When the little finger of a prosthetic hand closes, a link between two pins bends its tip segment. Please design that link; 100 a year.

Both pins are 2 mm and hardened, 24.84 mm apart, and the link turns on both. Measure from the lower pin, along the line to the upper one, and square to it toward the finger's back.

With the finger closed, a toothed sector of 8.75 mm outer radius lies in the link's plane, centred 8.6 mm along and 7.6 mm in front. With the finger open, a 3 mm joint pin crosses that plane 15.0 mm along and 6.2 mm behind. At its upper end the link runs in a slot 3.1 mm wide.

In normal use it pulls with up to about 115 N. The upper pin is meant to break at about 350 N, and the link must outlive it.

A straight bar 4.2 mm wide would pass the sector's centre at 7.6 - 2.1 = 5.5 mm and run 3.2 mm into its teeth. So the link bows backward near its lower end. It has to come back before it meets the joint pin, which it clears by about 0.35 mm with the finger open.

The bow costs strength, because the pull then also bends the bar. Its centreline stands 4.05 mm off the line between the pins. At 350 N that is 1,420 N mm on a section of 2.5 x 4.2 mm, or 193 MPa, plus 33 MPa of plain tension. Aluminium 7075 yields at about 500 MPa, so the pin breaks first. A printed PETG link would see about 75 MPa at the everyday 115 N and fail.

The 2.5 mm thickness leaves 0.3 mm on each side in the slot. The outline is laser-cut from sheet, and both eyes are reamed to 2.03 mm so that they turn freely.

The model, in CadQuery:

```python
"""Little link."""

import math
import cadquery as cq

FINGERS = {  # knuckle, fan, turn toward the thumb, proximal length, distal length, bend of the distal segment
    "little": ((-35.3, -5, 109.1), -3, 4, 27.5, 47, 31),
    "ring": ((-13.1, -6, 114.7), 0, 0, 30, 53, 23.5),
    "middle": ((9.4, -6, 119.9), 0, 0, 31.5, 56, 23.5),
    "index": ((32.7, -6, 114.3), 5, 0, 30, 53, 23.5),
}
ANCHOR = (5.7, 10)
MID_JOINT_Y = 2.5
LINK_PIN = (-8.4, 8.1)
LINK_T, LINK_W = 2.5, 4.2
LINK_KNEE, LINK_SHIN, LINK_KNEE_R = (4.8, 5.5), (7, 1.1), 9  # from each end, along and across: it bends round the wheel and the mid pivot
DOWEL_RUN = 2.03


def polar(r, angle):
    return r * math.cos(math.radians(angle)), r * math.sin(math.radians(angle))


def turned(point, angle):
    c, s = polar(1, angle)
    return point[0] * c - point[1] * s, point[0] * s + point[1] * c


def band(points, radius, width, plane="XY"):
    """A strip with round ends along points, bent at radius."""
    path = cq.Wire.makePolygon([cq.Vector(*p) for p in points]).fillet(radius)
    return cq.Workplane(plane).add(path).toPending().offset2D(width / 2)


def link_ends(finger):
    """The link's two pins in the finger's frame, as (y, z)."""
    proximal, _, bend = FINGERS[finger][3:]
    y, z = turned(LINK_PIN, bend)
    return ANCHOR, (MID_JOINT_Y + y, proximal + z)


def link_length(finger):
    return math.dist(*link_ends(finger))


def link_outline(finger):
    length = link_length(finger)
    return band([(0, 0), LINK_KNEE, (length - LINK_SHIN[0], LINK_SHIN[1]), (length, 0)], LINK_KNEE_R, LINK_W)


finger = "little"

bar = link_outline(finger).extrude(LINK_T)
pin_holes = (  # it runs on both its pins
    cq.Workplane("XY")
    .pushPoints([(0, 0), (link_length(finger), 0)])
    .circle(DOWEL_RUN / 2)
    .extrude(LINK_T)
)

result = bar.cut(pin_holes)
```
